Design the top surface of a drone's left wing. Datum: aircraft centreline, x outward, y aft.

The straight leading edge is at y -127. Chord falls from 385 at x 240 to 232 at x 1875; the section is 14% thick with a flat underside. A lower skin meets this one along the nose and the trailing edge. Ribs stand at x 241, 735, 897 and 1140. Foam fills the wing from x 335 to 1860, except at the ribs, between 735 and 791, and between 1130 and 1140. From x 1144 outward there is an aileron, hinged at 74% of the chord, with a round nose of 12 mm radius, falling to 10.

A wing lock screw with a 7.6 mm head must be reached from above at x 275, y -20. Solid posts touch the skin's inside at x 268, 288 and 323, y -80, and at x 1135, y -72.

Suction reaches 1 kPa. -20 to 45 °C, rain and sun. Make 60 a year.

Foam supports nearly all of this skin, so it can be thin: 1.1 mm of ASA, about 0.55 kg. It is formed over a tool with the wing's inner shape, drilled in a jig, routed and painted. One tool serves 60 a year, and ASA stands the sun. Splitting the wing at the nose lets the skin lift off its tool.

It is bonded to foam and ribs. The root inboard of x 335 has no foam, so three screws into the posts there keep the skin from peeling. A fourth, at x 1135, holds it beside the aileron's inner end. Their holes are 3.4.

At the aileron the skin stops 8 mm ahead of the hinge line, so it laps the round nose by 2 to 4 mm. The cut-out runs out at the tip and the trailing edge; its one corner has a 3 mm radius.

A 10 mm hole gives a key and the 7.6 mm head a way to the lock screw. Left open, it would let rain into the wing, so a 20 mm disc of outdoor tape closes it once the screw is tight, and laps the skin by 5 mm all round. A fresh disc goes on each time the screw has been undone. The skin ends 0.5 short at root and tip.

CAD program (FreeCAD, mm):

```python
"""Left upper wing skin."""

import math

import FreeCAD as App
import Part
from FreeCAD import Vector

BUTT = 0.16  # glue line between the trimmed edges of two formed halves
SEAM = 0.5  # gap between panels that come apart
CLEAR = {3: 3.4, 4: 4.5, 5: 5.5, 6: 6.6}  # clearance holes

SKIN = 1.1
NOSE_RISE, TRAILING_EDGE = 0.042, 2.8
WING_ROOT, WING_DIHEDRAL, WING_LE, WING_Z = 240, 0.7, -127, 388
WING_PLAN = [(WING_ROOT, WING_LE, 385), (1875, WING_LE, 232)]
MAIN_SPAR = (-20, 418, 35)  # y, z, diameter
# x, leading edge y, chord, z of the base line: at the root, at the skin's end
WING_ROWS = [(x, y, chord, WING_Z + (x - WING_ROOT) * math.tan(math.radians(WING_DIHEDRAL))) for x, y, chord in WING_PLAN]
THICKNESS = 0.14  # of the chord
HINGE = 0.74  # of the chord
CUT_OUT = 1144  # x where the control surface begins
ROOT_SCREWS = (268, 288, 323)
ROOT_SCREW_Y = -80
SKIN_SCREW = (1135, -72)
WING_LOCKS, JOINER_SEAT = (215, 275), 3  # x of the screws that lock the wing's joiners, and how far their seats stand off the spar tubes
SKIN_SET = 8


def foil_heights(chord, s):
    """Underside and top of the section at the fraction s of the chord."""
    depth = 10 * THICKNESS * chord * (0.2969 * math.sqrt(s) - 0.126 * s - 0.3516 * s**2 + 0.2843 * s**3 - 0.1036 * s**4) + TRAILING_EDGE * s  # NACA four-digit thickness
    low = NOSE_RISE * chord * max(1 - math.sqrt(s / 0.3), 0) ** 2.5
    return low, low + depth


def panel_row(x):
    """Leading edge, chord and base line at x."""
    root, end = WING_ROWS
    return [a + (b - a) * (x - root[0]) / (end[0] - root[0]) for a, b in zip(root[1:], end[1:])]


def panel_heights(x, y):
    edge, chord, base = panel_row(x)
    return [base + z for z in foil_heights(chord, (y - edge) / chord)]


def foil(x, inset=0):
    """The wing section at x, set in by a wall."""
    edge, chord, base = panel_row(x)

    def point(u):
        return Vector(x, edge + u * u * chord, base + foil_heights(chord, u * u)[u > 0])

    def inner(u):
        way = (point(u + 1e-4) - point(u - 1e-4)).normalize()
        return point(u) + Vector(0, way.z, -way.y) * inset

    end = math.sqrt(1 - TRAILING_EDGE / 2 / chord)
    start = math.sqrt(0.3)
    steps = [-start * k / 10 for k in range(10, 0, -1)] + [end * k / 14 for k in range(15)]
    points = [inner(u) for u in steps]
    points[-1] = Vector(x, edge + end * end * chord, points[-1].z)
    low = Vector(x, points[-1].y, base + inset)
    points[0] = Vector(x, points[0].y, base + inset)

    curve = Part.BSplineCurve()
    curve.interpolate(Points=points, Parameters=[u + 1 for u in steps])
    tail = Part.Arc(points[-1], Vector(x, edge + chord - inset, (low.z + points[-1].z) / 2), low)
    return Part.Wire([curve.toShape(), tail.toShape(), Part.LineSegment(low, points[0]).toShape()])


def panel_body(inner, outer, inset=0):
    return Part.makeLoft([foil(inner, inset), foil(outer, inset)], True, True)


def placement(origin, x_dir, z_dir):
    return App.Placement(origin, App.Rotation(x_dir, z_dir.cross(x_dir), z_dir, "ZXY"))


def hinge_point(x):
    edge, chord, _ = panel_row(x)
    y = edge + HINGE * chord
    return Vector(x, y, sum(panel_heights(x, y)) / 2)


def hinge_place(x):
    """A place on the hinge line: z runs outward along it, y aft, x out of the underside."""
    way = (hinge_point(x + 100) - hinge_point(x)).normalize()
    return placement(hinge_point(x), Vector(0, 1, 0).cross(way), way)


def skin_place():
    """The plane on which the upper and the lower skin meet, with its origin at the root's leading edge."""
    _, y0, c0, z0 = WING_ROWS[0]
    nose = Vector(WING_ROOT, y0, z0 + NOSE_RISE * c0)
    root, end = [Vector(x, y + c, z + TRAILING_EDGE / 2) - nose for x, y, c, z in WING_ROWS]
    normal = end.cross(root)
    return placement(nose, root.cross(normal), normal)


def skin_seat(x, y):
    """A screw's seat on the upper skin, with z pointing out of the wing."""
    at, along, aft = [Vector(x + dx, y + dy, panel_heights(x + dx, y + dy)[1]) for dx, dy in ((0, 0), (1, 0), (0, 1))]
    return placement(at, along - at, (along - at).cross(aft - at))


def skin_openings(back):
    """What is routed out of the upper skin, in the skin's own frame."""
    end = WING_ROWS[1][0] + 20
    inner, outer = [back.multVec(hinge_place(x).multVec(Vector(0, -SKIN_SET, 0))) for x in (CUT_OUT, end)]
    start = back.multVec(hinge_point(CUT_OUT)).x
    corners = [
        Vector(start, inner.y, 0),
        Vector(outer.x, outer.y, 0),
        Vector(outer.x, outer.y + 120, 0),
        Vector(start, inner.y + 120, 0),
    ]
    opening = Part.Face(Part.makePolygon(corners + corners[:1])).extrude(Vector(0, 0, 60))
    opening = opening.makeFillet(3, [e for e in opening.Edges if e.BoundBox.ZLength > 59])

    lock = back.multVec(Vector(WING_LOCKS[1], MAIN_SPAR[0], MAIN_SPAR[1] + MAIN_SPAR[2] / 2 + JOINER_SEAT))
    # a way to the lock screw; on the upper skin a 20 mm disc of outdoor tape closes it
    return [opening, Part.makeCylinder(5, 60, Vector(lock.x, lock.y, 0))]


ROOT_SEATS = [skin_seat(x, ROOT_SCREW_Y) for x in ROOT_SCREWS]
SKIN_SEAT = skin_seat(*SKIN_SCREW)


def make_left_upper_wing_skin():
    """The upper skin of the left wing, lying on the plane of its joint."""
    root, end = WING_ROWS[0][0], WING_ROWS[1][0]
    back = skin_place().inverse()
    skin = panel_body(root - 5, end + 5).cut(panel_body(root - 6, end + 6, SKIN))
    skin = skin.transformed(back.toMatrix())
    skin = skin.common(Part.makeBox(end - root - 2 * SEAM, 450, 60, Vector(SEAM, -20, BUTT)))
    for opening in skin_openings(back):
        skin = skin.cut(opening)
    for seat in (*ROOT_SEATS, SKIN_SEAT):
        hole = Part.makeCylinder(CLEAR[3] / 2, 6, Vector(0, 0, -3))
        skin = skin.cut(hole.transformed((back * seat).toMatrix()))
    return skin


result = make_left_upper_wing_skin()
Part.show(result)
```
